Lower part of a drone's slide-in battery; a lid closes it. Millimetres: x from the front end, y from the middle, z from the underside.
- Two pouch cells, 56 × 6.3 × 25, stand side by side: x 10 to 66, z 1.7 to 26.7. They may swell by a tenth in thickness. Foam 1.5 thick lies on their outer faces and ends.
- An upright board, 20 wide and 27.8 high, stands at x 5.3 to 6.3. The cells' tabs, 0.3 thick, cross to it at y ±3.2.
- The board's socket, 14.5 × 6.6, faces forward at z 11.7.
- The lid meets the tray at z 13. Its 1.4 screws land at (68, ±8.7), z 13, and (37.5, ±9.1), z 27.7. Round the rear screws it has seats, 2.95 across and 0.8 deep, for spigots on the tray. Inside, its side walls are 21.1 apart at z 27.7.
- The lid's latch has wings at x 49 to 55, 17 wide overall. When it is pressed, they must land at z 27.7, off the cells.
- The drone's opening is 24.3 wide. Guides inside it, which reach up to z 4, stand 24 apart.
- 100,000 a year.

Swelling cells must not bulge the case, or it jams in the drone. The tray is therefore a box within a box, in one ABS moulding. Inside the 1.2 mm outer wall, flat walls, 1 mm thick just below their chamfered tops, stand beside the cells. They are 15.4 mm apart there and about 14.8 mm at the floor. The cells take 12.7 mm, so at least 2.1 mm is left for squeezed foam and 1.3 mm of swelling. Swollen cells squeeze the two side pads, 3 mm together, to about 0.8 mm, so the foam must be soft and open-celled.

These inner walls end at z 27.7, 1 mm above the cells. They catch the pressed latch and carry the two forward screws. Short ribs tie them to the outer walls. At their tops, the pillars round the forward screws reach y ±10.35. They clear the lid's side walls by 0.19 mm a side there, and have 0.55 mm of plastic outside the threads. At ±10.5 they would clear the lid by only 0.04 mm a side, less than mouldings vary.

A bulkhead parts the cells from the board, with 1.4 mm slits for the tabs that are open at the top so the cells can be lowered in. Ribs hold the board by its corners. The rear screw bosses are joined fully to the corners and cored from below. These cores are too small to keep the plastic there from sinking: it is still up to 3.7 mm thick, three times the wall. Sinks draw inward, so the case still slides, but they will show on the tail. Before the mould is made, each corner needs a second hole, 1.2 mm wide, from the seam at (69.7, ±10.4) down to z 2. That leaves about 2.4 mm behind the tail face, and a fainter mark. The model doesn't have these second holes yet. The side walls still have up to 3.7 mm behind them just ahead of these bosses and at the forward pillars. They will sink there too, but the drone hides those marks.

CAD program (CadQuery, mm):

```python
"""Battery tray. The origin here is the drone's: x is 4 less than in the brief, and z is 32.5 more."""

import math
import cadquery as cq

DRAFT = 1.0  # outer walls
PIN_DRAFT = 0.6  # ribs, bosses and cored holes
SCREW = 1.4  # tapping screws
PILOT = 1.1
PILLAR = 3.4  # round a pilot hole
SPIGOT, SPIGOT_HIGH = 2.8, 0.8  # locates one half on the other
CORNER_TIE = (1.2, 4)  # behind a boss's middle and beyond it
TAIL = 67.5
CASE_WALL, CASE_HALF = 1.2, 12
CASE_FRONT = -4
CASE_BOTTOM, CASE_SEAM, CASE_TOP = 32.5, 45.5, 63
FORE_SCREW, REAR_SCREW = (33.5, 9.1), (64, 8.7)
TRAY_CORE = (2, 4.5)  # across, deep; hollows the feet of the tray's rear bosses
LATCH_STROKE = 1.6
CELL, CELL_X, CELL_GAP = (56, 6.3, 25), 6, 0.1
BOX_FRONT, BOX_END, BOX_HALF, BOX_WALL = 3.8, 60.7, 7.7, 1
BOX_TOP, BOX_STOP = CASE_TOP - CASE_WALL - LATCH_STROKE, CELL_X + CELL[0] + 1.2
PAD = (50, 12, 0.5)
END_PAD = (13, 12, 1.5)
PACK_BOARD, PACK_BOARD_X = (20, 27.8, 1.0), 1.3
CONTACT_Z = 44.2
CONTACT_HALF = 7.25
CONTACT_HIGH = 6.6


def tan(degrees):
    return math.tan(math.radians(degrees))


def paired(x, y):
    return [(x, y), (x, -y)]


def drafted(x0, x1, half, levels, radius=0):
    """A solid through a rectangle at levels (height, inset); the radius rounds its front corners."""
    plans = []
    for z, inset in levels:
        plan = cq.Sketch().rect(x1 - x0 - 2 * inset, 2 * (half - inset))
        if radius:
            plan = plan.vertices("<X").fillet(max(radius - inset, 0.3))
        plans.append(plan.moved(cq.Location(cq.Vector(0, 0, z))))
    return cq.Workplane("XY", origin=((x0 + x1) / 2, 0, 0)).placeSketch(*plans).loft(ruled=True)


def leaning(widest, heights, inset=0.0, degrees=DRAFT):
    """Levels of a wall that leans in from the height widest toward the last of heights."""
    way = math.copysign(tan(degrees), heights[-1] - heights[0])
    return [(z, inset + (z - widest) * way) for z in heights]


def chamfered(widest, start, end, edge, inset=0.0):
    """Levels of a drafted wall from start to a chamfered face at end."""
    way, edge = math.copysign(1, end - start), max(edge - 0.6 * inset, 0.2)
    levels = leaning(widest, (start - way * inset, end - way * (inset + edge)), inset)
    return [*levels, (end - way * inset, levels[-1][1] + edge)]


def rib(x0, x1, y0, y1, tip, root, radius=0):
    """A drafted rib that has these sizes at its tip."""
    spread = abs(root - tip) * tan(PIN_DRAFT)
    plan = cq.Sketch().rect(abs(x1 - x0) + 2 * spread, abs(y1 - y0) + 2 * spread)
    if radius:
        plan = plan.vertices().fillet(radius + spread)
    return (
        cq.Workplane("XY", origin=((x0 + x1) / 2, (y0 + y1) / 2, root))
        .placeSketch(plan)
        .extrude(tip - root, taper=PIN_DRAFT)
    )


def pins(places, d, tip, root):
    """Drafted bosses or cored holes that have this diameter at their tips."""
    high, way = abs(root - tip), math.copysign(1, root - tip)
    return [
        cq.Solid.makeCone(d / 2, d / 2 + high * tan(PIN_DRAFT), high, cq.Vector(x, y, tip), cq.Vector(0, 0, way))
        for x, y in places
    ]


def corner_ties(places, tip, root):
    """Blocks that join bosses fully to the corners beyond them."""
    back, out = CORNER_TIE
    return [rib(x - back, x + out, y - math.copysign(back, y), y + math.copysign(out, y), tip, root) for x, y in places]


def pilots(places, mouth, depth, d=PILOT):
    """Drafted holes for tapping screws, sunk from the height mouth; a negative depth sinks them upward."""
    return pins(places, d - 0.04, mouth - depth, mouth + math.copysign(0.05, depth))


PACK_FLOOR = CASE_BOTTOM + CASE_WALL
CELLS, CELL_MIDDLE = paired(CELL_X, (CELL[1] + CELL_GAP) / 2), PACK_FLOOR + PAD[2] + CELL[2] / 2


def tray_skin(inset=0.0):
    levels = chamfered(CASE_SEAM, CASE_SEAM, CASE_BOTTOM, 0.4, inset)
    return drafted(CASE_FRONT, TAIL - 0.1, CASE_HALF, levels, 1.5)


def board_slots(tip, root, reach=0.0):
    """Ribs that hold the pack's board by its corners; the rear ones run on by reach."""
    ribs = ((PACK_BOARD_X - 1.15, 1), (PACK_BOARD_X + PACK_BOARD[2] + 0.15, 1 + reach))
    return [rib(x, x + long, side * 7.6, side * (CASE_HALF - 0.8), tip, root) for x, long in ribs for side in (1, -1)]


def socket_window(way):
    """The tray's (-1) or the lid's (1) part of the opening for the socket."""
    return rib(
        CASE_FRONT - 2, CASE_FRONT + 2.5, -CONTACT_HALF - 0.15, CONTACT_HALF + 0.15,
        CONTACT_Z + way * (CONTACT_HIGH / 2 + 0.1), CASE_SEAM - way,
    )


def cell_box():
    """Flat walls beside the cells and a bulkhead ahead of them, with slits for their tabs. The walls carry the fore screws and stop the latch."""
    (x, y), outer, floor = FORE_SCREW, BOX_HALF + BOX_WALL, CASE_BOTTOM + CASE_WALL / 2
    face = y + SCREW / 2 + 0.55  # of the fore screws' pillars; clears the lid's side walls by 0.19
    box = rib(BOX_FRONT, BOX_END, -outer, outer, BOX_TOP, floor)
    box = box.union(rib(x - PILLAR / 2, x + PILLAR / 2, -face, face, BOX_TOP, floor, 0.5))
    levels = [(BOX_TOP + 0.6, -0.5), *leaning(BOX_TOP, (BOX_TOP - 0.6, floor - 1), degrees=PIN_DRAFT)]
    box = box.cut(drafted(BOX_FRONT + BOX_WALL, TAIL, BOX_HALF, levels))
    for _, y in CELLS:
        box = box.cut(rib(BOX_FRONT - 1, CELL_X, y - 0.7, y + 0.7, CASE_BOTTOM + CASE_WALL, BOX_TOP + 1))
    return box


def make_battery_tray():
    fore, rear = paired(*FORE_SCREW), paired(*REAR_SCREW)

    inner_parts = [
        *pins(rear, PILLAR + 0.6, CASE_SEAM, CASE_BOTTOM),
        *corner_ties(rear, CASE_SEAM, CASE_BOTTOM),
        *board_slots(CASE_BOTTOM + 4.5, CASE_BOTTOM, 1),
    ]
    for side in (1, -1):  # ties from the cell box to the walls
        for x0, x1 in (
            (BOX_FRONT + 0.3, BOX_FRONT + 1.3),
            (FORE_SCREW[0] - 1.2, FORE_SCREW[0] + 1.2),
            (BOX_END - 0.5, REAR_SCREW[0] - 1),
        ):
            inner_parts.append(rib(x0, x1, side * (BOX_HALF + 0.3), side * CASE_HALF, CASE_SEAM - 0.2, CASE_BOTTOM))
    inside = rib(BOX_STOP + 0.5, TAIL, -0.5, 0.5, CASE_SEAM - 0.2, CASE_BOTTOM)
    for part in inner_parts:
        inside = inside.union(part)
    inside = inside.intersect(tray_skin(CASE_WALL / 2))

    tray = tray_skin().cut(tray_skin(CASE_WALL)).union(inside).union(cell_box())
    tray = tray.union(
        rib(BOX_STOP, BOX_STOP + BOX_WALL, -4.6, 4.6, CELL_MIDDLE + END_PAD[0] / 2, CASE_BOTTOM + CASE_WALL / 2)
    )  # behind the cells
    tray = tray.union(
        cq.Workplane("XY", origin=(0, 0, CASE_SEAM)).pushPoints(rear).circle(SPIGOT / 2).extrude(SPIGOT_HIGH)
    )
    for hole in (
        socket_window(-1),
        *pilots(rear, CASE_SEAM + SPIGOT_HIGH, 8),
        *pilots(fore, BOX_TOP, 5),
        *pins(rear, TRAY_CORE[0], CASE_BOTTOM + TRAY_CORE[1], CASE_BOTTOM - 1),
    ):
        tray = tray.cut(hole)
    return tray


result = make_battery_tray()
```
